- **Job:** in a steel switchgear box's door lock, turns the key's quarter turn into three moves: a tongue goes behind the door frame, and two rods slide apart.
- **Datum:** the lock's axis and its insert's shoulder. An 8 mm square stands 3.3 mm behind the shoulder, with an M5 thread in its end. Locked or unlocked, its sides lie at 45° to the frame's edge.
- **Frame:** edge 30 mm from the axis, inside face 1.5 mm in front of the shoulder. A 1.5 mm plastic shoe moulded round the tongue must reach 8 mm past the edge; unlocked, all clears it.
- **Rods:** 5 mm pins, lines 14.1 mm either side of the axis, travel 28.3 mm. Unlocked, one rod's flat lies beside the tongue, from 6.3 mm off the axis and 4.8 mm behind the shoulder.
- **Stops:** the housing's end, 0.4 mm in front of the shoulder, has two opposite 116.6° gaps, 2 mm deep, out to radius 9.5 mm. They are centred on the line through the axis square to the frame's edge.
- **Loads:** 3 N·m; 85 N of seal force on the tongue.
- Condensation possible. 20,000 a year.

Tongue, cranks and stops can all lie in one flat plate, so I stamp it from S235 and zinc plate it against damp.

- **Cranks:** 28.3 / (2 x sin 45°) puts the pin holes at 20 mm radius, on opposite sides.
- **Tongue:** the steel reaches 36.5 mm and the shoe adds 1.5 mm. A 3.5 mm hole lets the plastic grip through it. The end narrows from 16 to 12 mm on one side, so the shoe passes the rod's flat with 0.8 mm to spare. At full width they would touch.
- **Thickness:** 3.5 mm, which is 0.2 mm more than the square's length, so a screw clamps the cam. The weakest section runs at a slant through the square hole, where 8.6 mm of width is left: 85 x 35 / 17.6 = 169 MPa. At 2.5 mm it would be 331 MPa, above the steel's 235.
- **Stops:** two 4 mm pegs, half sheared from the plate at 8.7 mm radius, leave 90° of turn in the gaps. Each takes 3,000 / (2 x 8.5) = 176 N.

The part in OpenSCAD (millimetres):

```openscad
// Cam, as it lies when locked, with the frame towards -x.
// Its back is z = 0; its front, z = CAM_T, lies on the insert's shoulder.

$fn = 96;

SQUARE_HOLE = 8.2;
SQUARE_R = 1;
CAM_T = 3.5;
CAM_W = 16;
TONGUE = 36.5;
CRANK = 20;
THROW = 90;
TONGUE_W = 12;  // the tongue's end is narrower, so that its shoe passes the rod
TONGUE_STEP = 20;
SHOE_HOLE = 3.5;
SHOE_AT = [-31, (TONGUE_W - CAM_W) / 2];
PEG_D = 4;
PEG_H = 2;
PEG_R = 8.7;
PIVOT_HOLE = 5.2;
eps = 0.01;

// Both ends of the crank bar, at radius r.
module on_crank(r) {
    for (a = [0, 180])
        rotate(THROW / 2 + a) translate([r, 0]) children();
}

// Tongue and crank bar, as they lie when locked.
module cam_outline() {
    half = CAM_W / 2;
    // out and back, which rounds the inside corners
    offset(r = -2) offset(delta = 2) {
        hull() on_crank(CRANK) circle(d = CAM_W);
        polygon([
            [0, half],
            [-TONGUE_STEP, half],
            [TONGUE_W - CAM_W - TONGUE_STEP, TONGUE_W - half],
            [-TONGUE, TONGUE_W - half],
            [-TONGUE, -half],
            [0, -half]
        ]);
    }
}

module cam() {
    difference() {
        union() {
            linear_extrude(CAM_T) difference() {
                cam_outline();
                rotate(THROW / 2)
                    offset(r = SQUARE_R)
                        square(SQUARE_HOLE - 2 * SQUARE_R, center = true);
                on_crank(CRANK) circle(d = PIVOT_HOLE);
                translate(SHOE_AT) circle(d = SHOE_HOLE);
            }
            // half-sheared stop pegs
            on_crank(PEG_R) cylinder(d = PEG_D, h = CAM_T + PEG_H);
        }
        on_crank(PEG_R)
            translate([0, 0, -eps]) cylinder(d = PEG_D, h = PEG_H + eps);
    }
}

cam();
```
